A clear acrylic panel, 4 mm thick, stands on edge along each side of a robot's aluminium cargo bed. It needs a foot along its inner face that holds it down to the bed's rim.

Measure along the rim from the foremost screw. Six M5 screws stand 200 mm apart. Each clamps a bought steel sleeve, 8 in diameter and 8.1 long, with an 18 mm flange on top. The screw line is 13 inward of the panel's inner face, and the bed's inside edge 31 inward. The foot has room from 60 ahead of the first screw to 88 behind the last. There the panel is cemented to an end panel, whose own screws, 75 behind the last one here, let the guard move sideways but not lengthwise.

Cargo leaning on a 10 degree slope pushes with up to 170 N, 100 above the rim. Summer sun and frost may differ by 40 degrees from the day of assembly. 100 a year.

Acrylic on aluminium grows by about 0.047 mm per metre and degree more than the bed. The guard grows forward from the end panel's screws. Over 40 degrees, the foremost screw, 1,075 mm ahead of them, sees about 2 mm of shift. Round holes would load the acrylic there, so each of the six holes is a slot, 8.4 wide with 5 mm of travel, 2.5 each way. The screws clamp the sleeves, and the foot slides on them.

The foot is acrylic too, so it moves with the panel and can be solvent cemented to it. It is 1,145 long, for a long glue line, and 26 wide, with the screws in its middle. At 8 mm thick it leaves 0.1 under the flanges. The push of 170 N gives 17 N m, spread along the foot: about 1.5 MPa on the line of the slots.

Sheet sold as 8 mm may be 0.4 or more off its size, and the flanges would clamp a thick one. So 10 mm sheet is first milled to between 7.9 and 8.0. It is cut flat by laser, then annealed, because cement cracks acrylic that still holds stress from cutting.

The part in build123d (millimetres):

```python
"""Guard side foot. Origin in the middle of its underside; x runs rearward, and the foremost screw is at x = -515.5.

The constants along x count from the robot's middle axle.
"""

from build123d import *

BED_FRONT = -545
GUARD_T = 4
GUARD_REAR = 612
GUARD_FOOT_W = 26
GUARD_FOOT_T = 8
GUARD_BOLT_XS = range(-480, 521, 200)
SPACER_D = 8
GUARD_FOOT_FROM = BED_FRONT + 2 * GUARD_T
GUARD_FOOT_TO = GUARD_REAR - GUARD_T
GUARD_FOOT_L, GUARD_FOOT_X = GUARD_FOOT_TO - GUARD_FOOT_FROM, (GUARD_FOOT_FROM + GUARD_FOOT_TO) / 2
length = GUARD_FOOT_L
bolts = [x - GUARD_FOOT_X for x in GUARD_BOLT_XS]

with BuildPart() as part:
    with BuildSketch():
        Rectangle(length, GUARD_FOOT_W)
        with Locations(*[(x, 0) for x in bolts]):
            SlotCenterToCenter(5, SPACER_D + 0.4, mode=Mode.SUBTRACT)
    extrude(amount=GUARD_FOOT_T)

result = part.part
```
